- Function: a frame that turns end over end at 20 rpm and carries three tube racks in a row, up to 1 kg of tubes in all.
- Datum: the frame's middle, on the turning axis; x along the axis.
- Racks: 82 mm pitch, each 81.3 x 142.6 mm with cut corners and a skirt 7.5 mm deep. At each end a spring barb, 10 mm wide, reaches 73 mm from the axis and needs an edge to catch under. Its latch is 26 mm wide, hangs 17 mm below the rack's top and stands in a slot in the rack's end, 47 mm wide and 7.3 mm deep.
- Drive end: a shaft 11.8 mm across, ending at x -125.5, with a flat 1 mm below the axis that begins at x -141.3; before that the shaft is round. An M4 screw comes up through it at x -130.
- Far end: a steel pin with a shank 5.54 mm across and 14 mm long. Its collar seats at x 141.
- Room: radius 87 mm; x -145 to 149 up to 17 mm from the axis, narrowing evenly from there to -121 to 119 at 81 mm from it.
- Load: 25 N on a tube 50 mm off the axis, in any bay.
- Must come off without tools and be washed.
- 3,000 needed yearly.

The push asks for stiffness in twist: 25 N × 50 mm = 1.25 N m at the far rack. Glass-filled PBT, moulded as a frame 10 mm deep, gives that with little mass. The rails are cored from below, and 2 mm ribs run through them in a zigzag, which resists twist better than straight cross ribs. The twist is estimated at 2° and is to be tested.

The frame is 280 x 162 mm, with corners cut to suit the narrowing room. Racks lie on a ledge 2.5 mm thick, flush with the top. Windows under the rails take the barbs. Their roofs slope by 20°, so a barb pushing outward wedges its rack down.

The drive hub is a saddle, open below, that drops onto the shaft's flat. A hole above the flat takes a threaded insert for the screw. The other hub has a 5.5 mm hole for the pressed pin and is formed by a slide. The saddle's sides lean by 4° where the mould halves shut off.

CAD program (FreeCAD, mm):

```python
"""Tray."""

import FreeCAD as App
import Part
from FreeCAD import Vector
import math

DRAFT = 1
CHAMFER = 0.4
TANG_D = 11.8
TANG_FLATS = (1, 5.5)
TANG_PLAY = 0.5
THUMB_D = 4
THUMB_X = -96
INSERT = (5, 5)
PIN_HOLE = 5.5
TRAY_X, TRAY_T, TRAY_WALL, TRAY_R, TRAY_OUTLINE = 34, 10, 2.5, 10, [(140, 23), (114, 81)]
HUB_END, HUB_NECK, HUB_R, HUB_DEPTH, CHEEK = 141, 139.5, (7.2, 5.8), 16, [(7.8, -7), (9, -5), (6, 2)]
RACK_PITCH, LEDGE, LUG, LUGS = 82, 2.5, 1.5, [(-18.5, 7), (18.5, 7), (41, 17)]  # lugs in the latch's slot and between the racks: x and width
TRAY_RIB, RAIL_RIBS = 2, [(k * RACK_PITCH / 10, 72.8 if k % 2 else 79.5) for k in range(-1, 14)] + [(111, 78.5)]  # a zigzag under the frame stiffens it in twist
END_RIBS = [(124.3, 8.5), (138.5, 8.5), (124.3, 20), (136, 28), (124.3, 36), (128.5, 45)]
CORE_HOLES = [([(126.2 - 2.2 * k, 46 + 5.3 * k) for k in range(5)], 2.4), ([(112.5, 75)], 4.5)]  # places and diameter
HUB_POCKET_X, HUB_POCKET, PIN_POCKETS, PIN_POCKET = -136.7, (4.4, 6.5, 5), [(131.5, y) for y in (-6.5, 6.5)], (12.5, 2.6)  # they core out the hubs
RACK_OUTLINE = [(40.8, 46), (31, 71.3)]
RACK_R = 5
RACK_PLAY = 0.25
RACK_XS = (-RACK_PITCH, 0, RACK_PITCH)
RACK_DEPTH = TRAY_T - TRAY_WALL
SHUT_OFF = 4
TAB_HALF = 13
BARB_HALF = 5
CATCH_ANGLE = 20
SLOPE, SHUT_SLOPE = (math.tan(math.radians(angle)) for angle in (DRAFT, SHUT_OFF))
ORIGIN, X, Y, Z = Vector(0, 0, 0), Vector(1, 0, 0), Vector(0, 1, 0), Vector(0, 0, 1)


def polygon(points):
    return Part.Face(Part.makePolygon(points + points[:1]))


def quartered(corners):
    """The outline that has these corners in each quadrant."""
    half = corners + [(-x, y) for x, y in reversed(corners)]
    return half + [(-x, -y) for x, y in half]


def rounded(corners, radius, inset=0):
    """A plan: the centres, counterclockwise, and the radius of a convex outline's rounded corners."""
    points = [Vector(x, y, 0) for x, y in corners]
    if (points[1] - points[0]).cross(points[2] - points[1]).z < 0:
        points.reverse()
    centres = []
    for i, point in enumerate(points):
        u = (points[i - 1] - point).normalize()
        v = (points[(i + 1) % len(points)] - point).normalize()
        centres.append(point + (u + v) * ((radius + inset) / u.cross(v).Length))
    return centres, radius


def rack_plan(grow=0, reach=0):
    """A rack's outline; with reach, that of the tray's opening for all three."""
    centres, radius = rounded(quartered([(x + reach, y) for x, y in RACK_OUTLINE]), RACK_R)
    return centres, radius + grow


def drafted(plan, z, height, angle=DRAFT):
    """The plan, from z upward; a positive angle narrows it."""
    centres, radius = plan
    end_radius = radius - height * math.tan(math.radians(angle))
    faces = []
    for i, centre in enumerate(centres):
        before, after = centres[i - 1], centres[(i + 1) % len(centres)]
        out = (centre - before).cross(Z).normalize()
        turn = out.getAngle((after - centre).cross(Z))
        foot = out * radius + Vector(0, 0, z)
        head = out * end_radius + Vector(0, 0, z + height)
        faces.append(polygon([before + foot, centre + foot, centre + head, before + head]))
        faces.append(Part.makeLine(centre + foot, centre + head).revolve(centre, Z, math.degrees(turn)))
    for level in (z, z + height):
        edges = [e for f in faces for e in f.Edges if abs(e.CenterOfMass.z - level) < 0.001]
        faces.append(Part.Face(Part.Wire(edges)))
    return Part.makeSolid(Part.makeShell(faces))


def tray_opening():
    return drafted(rack_plan(RACK_PLAY - TRAY_WALL * SLOPE, RACK_PITCH), -TRAY_T / 2, TRAY_T + 5, -DRAFT)


def catch_z(y):
    """Height of the sloping face that a barb catches under, from the top of the tray."""
    return -TRAY_WALL - (y - RACK_OUTLINE[1][1] - RACK_PLAY) * math.tan(math.radians(CATCH_ANGLE))


def barb_windows():
    """The rooms under the frame that the barbs catch in; they widen downward"""
    under, rail = -TRAY_T / 2, RACK_OUTLINE[1][1]
    half = BARB_HALF + 2
    profile = [(rail - RACK_DEPTH * SHUT_SLOPE, under), (rail + 3, under)]
    profile += [(y, TRAY_T / 2 + catch_z(y)) for y in (rail + 2.8, rail)]
    window = polygon([Vector(-half - 3, y, z) for y, z in profile]).extrude(Vector(2 * half + 6, 0, 0))
    end_half = half - TRAY_T * SHUT_SLOPE
    width = [(-half, under), (half, under), (end_half, -under), (-end_half, -under)]
    window = window.common(polygon([Vector(x, rail - 5, z) for x, z in width]).extrude(Vector(0, 12, 0)))
    return [window.rotated(ORIGIN, Z, turn).translated(Vector(x, 0, 0)) for x in RACK_XS for turn in (0, 180)]


def saddle():
    """The room for the shaft's tang in the drive hub, and a pocket that cores out the hub above it."""
    sections = []
    for depth in (0, TRAY_T):
        x = HUB_DEPTH + depth * SHUT_SLOPE
        y = (TANG_D + TANG_PLAY) / 2 + depth * SHUT_SLOPE
        corners = [(-x, -y), (x, -y), (x, y), (-x, y), (-x, -y)]
        sections.append(Part.makePolygon([Vector(a - HUB_END, b, -TANG_FLATS[0] - depth) for a, b in corners]))
    room = Part.makeLoft(sections, True, True)
    x, y = HUB_POCKET[0] / 2, HUB_POCKET[1] / 2
    corners = [(HUB_POCKET_X + a, b) for a, b in ((-x, -y), (x, -y), (x, y), (-x, y))]
    return [room, drafted(rounded(corners, 1), -TANG_FLATS[0], HUB_POCKET[2])]


under, top, rail = -TRAY_T / 2, TRAY_T / 2, RACK_OUTLINE[1][1]
hub_start = RACK_PITCH + RACK_OUTLINE[0][0]
hub_profile = [(hub_start, 0), (HUB_END, 0), (HUB_END, HUB_R[0] - 0.3), (HUB_NECK, HUB_R[0]), (hub_start, HUB_R[1])]
hub = polygon([Vector(x, y, 0) for x, y in hub_profile]).revolve(ORIGIN, X, 360)

pockets = []  # between the ribs
for nodes in (RAIL_RIBS, END_RIBS):
    for corners in zip(nodes, nodes[1:], nodes[2:]):
        pockets.append(drafted(rounded(corners, 0.7, TRAY_RIB / 2), under, RACK_DEPTH))
for places, d in CORE_HOLES:
    for x, y in places:
        pockets.append(Part.makeCone(d / 2, d / 2 - RACK_DEPTH * SLOPE, RACK_DEPTH, Vector(x, y, under)))
pockets += [pocket.mirror(ORIGIN, Y) for pocket in pockets]
pockets += [pocket.mirror(ORIGIN, X) for pocket in pockets if pocket.CenterOfMass.x > 1]  # the middle ones are symmetric
for x, y in PIN_POCKETS:
    reach = (PIN_POCKET[0] - PIN_POCKET[1]) / 2
    slot = [Vector(x - reach, y, 0), Vector(x + reach, y, 0)], PIN_POCKET[1] / 2
    pockets.append(drafted(slot, under, RACK_DEPTH))

tray = drafted(rounded(quartered(TRAY_OUTLINE), TRAY_R), under, TRAY_T)
tray = tray.makeFillet(2, [e for e in tray.Edges if e.CenterOfMass.z > top - 0.001])
tray = tray.fuse([hub, hub.mirror(ORIGIN, X)]).removeSplitter()
tray = tray.cut(tray_opening())
tray = tray.cut(pockets)

# ledge and cross bars that the racks lie on, with gaps for the latches
ledge = drafted(rack_plan(1, RACK_PITCH), under, TRAY_WALL, 0)
for x in RACK_XS:
    ledge = ledge.cut(drafted(rack_plan(-LEDGE), under - 1, TRAY_WALL + 2, 0).translated(Vector(x, 0, 0)))
    gap = 2 * TAB_HALF + 3
    ledge = ledge.cut(Part.makeBox(gap, 3 * rail, TRAY_WALL + 2, Vector(x - gap / 2, -1.5 * rail, under - 1)))
tray = tray.fuse(ledge).removeSplitter()

lugs = []
for x, width in LUGS:
    a, b, inset = width / 2, (4 * LUG / 3 + 0.2) / 2, TRAY_T * SLOPE
    lug = Part.makeWedge(-a, 0, -b, inset - b, inset - a, a, TRAY_T, b, b - inset, a - inset)
    lug = lug.rotated(ORIGIN, X, 90)
    lugs += [lug.translated(Vector(bay + x, s * (rail - LUG / 3), under)) for bay in RACK_XS for s in (-1, 1) if bay + x < hub_start]
tray = tray.fuse(lugs).removeSplitter()
tray = tray.cut(barb_windows())

tray = tray.cut(Part.makeCylinder(PIN_HOLE / 2, HUB_DEPTH, Vector(HUB_END, 0, 0), Vector(-1, 0, 0)))
tray = tray.cut(Part.makeCone(PIN_HOLE / 2 + CHAMFER, PIN_HOLE / 2, CHAMFER, Vector(HUB_END, 0, 0), Vector(-1, 0, 0)))

# the drive hub is a saddle, open below, that sits on the shaft's flat
cheek = CHEEK + [(-y, z) for y, z in reversed(CHEEK)]
cheek = polygon([Vector(-HUB_END, y, z) for y, z in cheek]).extrude(Vector(TRAY_WALL, 0, 0))
tray = tray.fuse(cheek).removeSplitter()
beyond = [(-HUB_END - 5, -10), (-HUB_END + (-10 - under) * SLOPE, -10), (-HUB_END + (10 - under) * SLOPE, 10), (-HUB_END - 5, 10)]
tray = tray.cut(polygon([Vector(x, -12, z) for x, z in beyond]).extrude(Vector(0, 24, 0)))
for room in saddle():
    tray = tray.cut(room)
thumb = Vector(THUMB_X - TRAY_X, 0, -TANG_FLATS[0])
tray = tray.cut(Part.makeCylinder(INSERT[0] / 2, INSERT[1], thumb))
tray = tray.cut(Part.makeCylinder(THUMB_D / 2 + 0.15, INSERT[1] + 1, thumb))

result = tray.removeSplitter()
Part.show(result)
```
